When a reactor is lifted by its upper yoke, the lower one must come with it, through a tie that carries 70 N and lies against a 40 mm wide iron limb. Rails clamp it to both yokes, and on the outer limbs it also meets M8 bolts in 10 mm insulating tubes at 136.25 mm centres, of which the upper may shift 0.3 mm either way while the core is set; around it is a coil former whose bore is 40.8 mm wide with 2 mm corner radii, and 1.4 mm from the limb's face. The limb holds 2.27 mWb of 50 Hz flux across 3.25 mm of gaps that the tie must not bridge magnetically, and 36,000 are needed a year.

Ordinary steel would bypass the gaps: a 38 mm² strip at 2 T carries 0.076 mWb, 3 % of the limb's flux at full current and a larger share at low current, so the inductance would drift. Stainless 304 is practically non-magnetic.

The strap is 1 mm thick, which leaves 0.4 mm to the bore. At the limb's full 40 mm width its edges would touch the bore's rounded corners, so it is 38 mm wide. Strength is no issue: 70 N over (38 − 10.5) x 1 mm is 2.5 MPa.

The lower hole is round, 10.5 mm. The upper one is a slot 12.5 mm long, which lets the tube move 1.25 mm either way; there the load passes by the friction of the clamped rails. The strap runs 18 mm past each hole centre. It is pierced and cropped from strip of its own width, so its long edges need no cutting.

The part in CadQuery (millimetres):

```python
"""Tie strap. Ties the yokes together; non-magnetic, since it bridges the gaps."""

import cadquery as cq

YOKE_H = 40
YOKE_LIFT = 3
BLOCKS, BLOCK_H = 3, 31  # blocks in a limb
GAP_T, BOND = 0.8, 0.05  # the gap plate under each block, and each film of epoxy
TRIM_T = 0.6
BLOCK_PITCH = BLOCK_H + GAP_T + 2 * BOND
LIMB_H = BLOCKS * BLOCK_PITCH - BOND
WINDOW_Z, WINDOW_H = YOKE_LIFT + YOKE_H, LIMB_H + TRIM_T
BOLT_Z = (WINDOW_Z - YOKE_H / 2, WINDOW_Z + WINDOW_H + YOKE_H / 2)
TUBE_D = 10
BOLT_HOLE = TUBE_D + 0.5  # in yokes, straps and rails
STRAP_W, STRAP_T, STRAP_END = 38, 1, 18
STRAP_SLOT = BOLT_HOLE + 2  # lets the top yoke be pressed down on the gaps

span = BOLT_Z[1] - BOLT_Z[0]
strap = (
    cq.Workplane("XY")
    .center(0, span / 2)
    .rect(STRAP_W, span + 2 * STRAP_END)
    .center(0, -span / 2)
    .circle(BOLT_HOLE / 2)
    .center(0, span)
    .slot2D(STRAP_SLOT, BOLT_HOLE, 90)
    .extrude(STRAP_T)
)

result = strap
```
